The saucer-shaped head of a display robot floats on magnets that can lift little more than the head weighs, and it needs a lid of at most 130 g. The lid sits on a flat ring, 142 mm outside radius and 135.5 mm inside, and is seen from above and all sides through a clear dome, so no fastener may show. Nothing presses on it except a hand at assembly; production is 20 heads a year, indoors.

Weight decides this lid. A shallow part of a sphere is stiff for its mass, so a wall of 1.5 mm is enough for handling. It rises 44 mm over a radius of 142 mm, which gives a sphere of 251 mm radius. The area is 2π × 251 × 44 = 69,400 mm², and at 1.5 mm that is 104 cm³, or about 105 g in PA12.

Printing suits 20 a year, and the outside is painted grey. A flat sheet formed over a mould would also work, but would need the mould and a trimmed edge.

The lid ends in a flat edge about 2.7 mm wide, flush with the ring's outside. That edge is the glue face, so no screw, clip or lip is needed. There are no ribs or bosses inside, since nothing hangs from the lid.

CAD program (CadQuery, mm):

```python
"""Saucer cap: the head's lid, drawn where it stands in the robot. z = 0 is the floor; the ring's top, and so the lid's glue edge, lies at z = 783."""

import math
import cadquery as cq

SAUCER_R = 142
SAUCER_TOP = 827
SAUCER_RIM_TOP = 783
SAUCER_WALL = 1.5


def sphere_through(rise):
    return (SAUCER_R ** 2 + rise ** 2) / (2 * rise)


CAP_R = sphere_through(SAUCER_TOP - SAUCER_RIM_TOP)
centre = SAUCER_TOP - CAP_R
outer = CAP_R
inner = CAP_R - SAUCER_WALL
level = SAUCER_RIM_TOP

rims = [(math.sqrt(r * r - (level - centre) ** 2), level) for r in (outer, inner)]
mids = [
    (x / 2, centre + math.sqrt(r * r - (x / 2) ** 2))
    for r, (x, _) in zip((outer, inner), rims)
]

result = (
    cq.Workplane("XZ")
    .moveTo(0, centre + outer)
    .threePointArc(mids[0], rims[0])
    .lineTo(*rims[1])
    .threePointArc(mids[1], (0, centre + inner))
    .close()
    .revolve(360, (0, 0, 0), (0, 1, 0))
)
```
